A compass needle needs a point to turn on. The needle, hub and jewel together weigh under 1 g, and the jewel has a hollow cone facing down: 1.8 mm wide at the mouth, 0.9 mm deep, 45° each side of the axis, with a 0.15 mm radius at the bottom.

Take the top of the base as datum. The point must stand 7.4 mm above it. The base is 2.28 mm brass with a 2.0 mm hole, open from below, where 3 mm of depth is free. A dial 0.61 mm thick with a 2.5 mm hole lies on the base. The hub's bore around the point is 3.1 mm.

The instrument gets tilted, carried and turned over; the hub can lift 0.6 mm and drop back. The point has to stay sharp and must not shift in height. Magnetic material is allowed only on the needle's axis. We build 1,000 a year.

A point that is struck by a dropping jewel has to be hard, so this is 420 stainless steel, turned, hardened to 52 HRC and ground. The steel is magnetic, but it lies on the needle's axis, where it can't turn the needle.

The tip is a ball of 0.05 mm radius. That is a third of the jewel's 0.15 mm, so it touches at one point and friction has almost no lever. The last 4 mm taper at about 14° each side, against the jewel's 45°, which leaves the needle free to rock.

The shank is 2.03 mm, a 0.03 mm press in the 2.0 mm hole, and passes the dial's hole with 0.23 mm to spare all round. A head 3.5 mm across and 1 mm thick seats against the underside of the base. It fixes the height of the point without measuring, and the press fit holds it there against the needle's small load.

The model, in CadQuery:

```python
"""Pivot. Pressed through the base from below, up to its head. Its ball tip touches the jewel at one point."""

import math

import cadquery as cq

BASE_T = 2.28
NEEDLE_Z = 5.9
HUB_H = 2.5
HUB_LIP = 0.4
JEWEL_H = 1.5
JEWEL_CUP = 0.9
JEWEL_Z = NEEDLE_Z + HUB_H - HUB_LIP - JEWEL_H
PIVOT_D, PIVOT_TIGHT, PIVOT_TAPER, PIVOT_TIP_R, PIVOT_HEAD_D, PIVOT_HEAD_H = 2, 0.03, 4, 0.05, 3.5, 1
PIVOT_Z = JEWEL_Z + JEWEL_CUP

r = (PIVOT_D + PIVOT_TIGHT) / 2
tip_z = PIVOT_Z - PIVOT_TIP_R
tip_mid = PIVOT_TIP_R * math.sqrt(0.5)

result = (
    cq.Workplane("XZ")
    .moveTo(0, -BASE_T - PIVOT_HEAD_H)
    .lineTo(PIVOT_HEAD_D / 2, -BASE_T - PIVOT_HEAD_H)
    .lineTo(PIVOT_HEAD_D / 2, -BASE_T)
    .lineTo(r, -BASE_T)
    .lineTo(r, PIVOT_Z - PIVOT_TAPER)
    .lineTo(PIVOT_TIP_R, tip_z)
    .threePointArc((tip_mid, tip_z + tip_mid), (0, PIVOT_Z))
    .close()
    .revolve(360, (0, 0, 0), (0, 1, 0))
)
```
